Grippers must hang centrally under the upright ram of a gantry robot, but the ram's lower housing can only be mounted to from its side. That side face stands 32 mm from the ram's axis, with a 32 mm pilot bore round a pulley shaft and four M5 threads, 42 mm apart upright and 18 mm across. The shaft's end lies 2.5 mm inside the face, and the housing's nose reaches 44 mm below the shaft's axis. The tool face looks down and follows ISO 9409-1-50-4-M6; beside it go an M5 air fitting and an M10 × 1 socket, both fed from above. Tool and part weigh 10 kg and are stopped at up to 24 m/s² sideways. Keep the tool face within 70 mm of the shaft's axis, so that the ram reaches low. 100 a year.

The load must hang on the ram's axis while the screws are 32 mm beside it, so the piece is an angle: an arm on the housing and a flange under its nose. Milled from one block of 6061-T6, it has no joint that could shift the tool.

The flange is 12 mm thick and starts 46 mm below the shaft's axis, 2 mm under the nose. That puts the tool face at 58 mm. The standard's 31.5 mm recess is 6 mm deep and leaves 6 mm behind it.

The arm is 36 mm wide and 13 mm thick. It is weakest at the lower pair of screws, 37 mm above the tool face. Tool and part hang below that face. With their centre taken 100 mm below it, a 24 m/s² stop across the arm's thickness would give 240 N × 137 mm = 33 Nm at the screws. The weight adds 100 N × 38.5 mm = 4 Nm. The counterbored holes leave a section modulus of about 530 mm³, so that is about 70 MPa, against a yield strength of at least 240 MPa.

A spigot 4 mm long centres the arm in the pilot bore. It is hollowed to 22 mm, because otherwise it would meet the shaft's end. An ear on one side of the flange takes the air and socket threads, clear of the tool.

The part in CadQuery (millimetres):

```python
"""Tool plate. An angle on the side of the ram's lower housing: x points down, and the flange lies under the nose, on the ram's axis."""

import math
import cadquery as cq

HOUSING_W = 64
PILOT = 32
PILOT_LENGTH = 4
SIDE_HOLES = (21, 9)
DOWEL = 6
TOOL_FLANGE, TOOL_T, TOOL_CIRCLE, TOOL_RECESS = 63, 12, 50, (31.5, 6)  # recess, dowel hole and four M6 of ISO 9409-1-50-4-M6
TOOL_FACE, TOOL_ARM_BACK, TOOL_ARM_W, TOOL_ARM_T, TOOL_ARM_R = 58, 29, 36, 13, 4.2  # the face below the pulley's axis; the arm on the housing
TOOL_EAR = (48.5, 16)
TOOL_PORTS = (27.5, 41)
TOOL_PORT_OUT = 5.5
SHAFT_HOLE = 22
CLEAR = {3: 3.4, 4: 4.5, 5: 5.5, 6: 6.6, 8: 9}
SUNK = {5: (9.5, 5.5), 6: (11, 6.5), 8: (14.5, 9)}  # counterbores: diameter, depth
LEAD_IN = 0.5
BOTH = (1, -1)


def four(x, y):
    return [(i * x, j * y) for i in BOTH for j in BOTH]


def on_circle(d):
    """Four holes on the diagonals of a square flange."""
    return four(d / math.sqrt(8), d / math.sqrt(8))


PILOT_PLAY = 0.06


def pilot():
    """The spigot that centres a plate in a housing's side."""
    return (
        cq.Workplane("XY")
        .circle((PILOT - PILOT_PLAY) / 2)
        .extrude(-PILOT_LENGTH)
        .faces("<Z")
        .chamfer(LEAD_IN)
    )


TOOL_AT = (TOOL_FACE, 0, -HOUSING_W / 2)
AIR_PORT, LEAD_PORT = ((y, TOOL_PORT_OUT) for y in TOOL_PORTS)


def tool_arm():
    root, arm = TOOL_FACE - TOOL_T, TOOL_ARM_W / 2
    inner_corners = cq.selectors.BoxSelector((root - 1, -arm - 1, -1), (root + 1, arm + 1, TOOL_ARM_T + 1))
    return (
        cq.Workplane("XY")
        .polyline([(-TOOL_ARM_BACK, -arm), (root, -arm), (root, -TOOL_FLANGE / 2), (TOOL_FACE, -TOOL_FLANGE / 2),
                   (TOOL_FACE, TOOL_EAR[0]), (root, TOOL_EAR[0]), (root, arm), (-TOOL_ARM_BACK, arm)])
        .close()
        .extrude(TOOL_ARM_T)
        .edges("|Z and <X")
        .fillet(6)
        .edges(inner_corners)
        .fillet(TOOL_ARM_R)
    )


def tool_flange():
    r, (ear, width) = TOOL_FLANGE / 2, TOOL_EAR
    middle, bottom, ear_bottom = TOOL_FACE - TOOL_T / 2, TOOL_AT[2] - r, TOOL_ARM_T - width
    return (
        cq.Workplane("YZ", origin=(TOOL_FACE, 0, 0))
        .polyline([(-r, TOOL_ARM_T), (-r, bottom), (r, bottom), (r, ear_bottom), (ear, ear_bottom), (ear, TOOL_ARM_T)])
        .close()
        .extrude(-TOOL_T)
        .edges("|X and <Z")
        .fillet(20)
        .edges(cq.selectors.NearestToPointSelector((middle, r, ear_bottom)))
        .fillet(8.5)
        .edges(cq.selectors.NearestToPointSelector((middle, ear, ear_bottom)))
        .fillet(4)
    )


spigot = pilot().faces("<Z").workplane().hole(SHAFT_HOLE, PILOT_LENGTH - 1)
plate = tool_arm().union(tool_flange()).union(spigot)

plate = (
    plate.copyWorkplane(cq.Workplane("XY", origin=(0, 0, TOOL_ARM_T)))
    .pushPoints(four(*SIDE_HOLES))
    .cboreHole(CLEAR[5], *SUNK[5], depth=TOOL_ARM_T)
)

# recess with its lead-in, screws and dowel
plate = (
    plate.copyWorkplane(cq.Workplane("YZ", origin=TOOL_AT))
    .pushPoints([(0, 0)])
    .hole(*TOOL_RECESS)
    .edges(cq.selectors.NearestToPointSelector(TOOL_AT))
    .chamfer(LEAD_IN)
)
plate = (
    plate.copyWorkplane(cq.Workplane("YZ", origin=TOOL_AT))
    .pushPoints(on_circle(TOOL_CIRCLE))
    .hole(6, TOOL_T)
)
plate = (
    plate.copyWorkplane(cq.Workplane("YZ", origin=TOOL_AT))
    .pushPoints([(TOOL_CIRCLE / 2, 0)])
    .hole(DOWEL, TOOL_T)
)

for port, d in ((AIR_PORT, 5), (LEAD_PORT, 10)):
    plate = (
        plate.copyWorkplane(cq.Workplane("YZ", origin=(TOOL_FACE, 0, 0)))
        .pushPoints([port])
        .hole(d, TOOL_T)
    )

result = plate
```
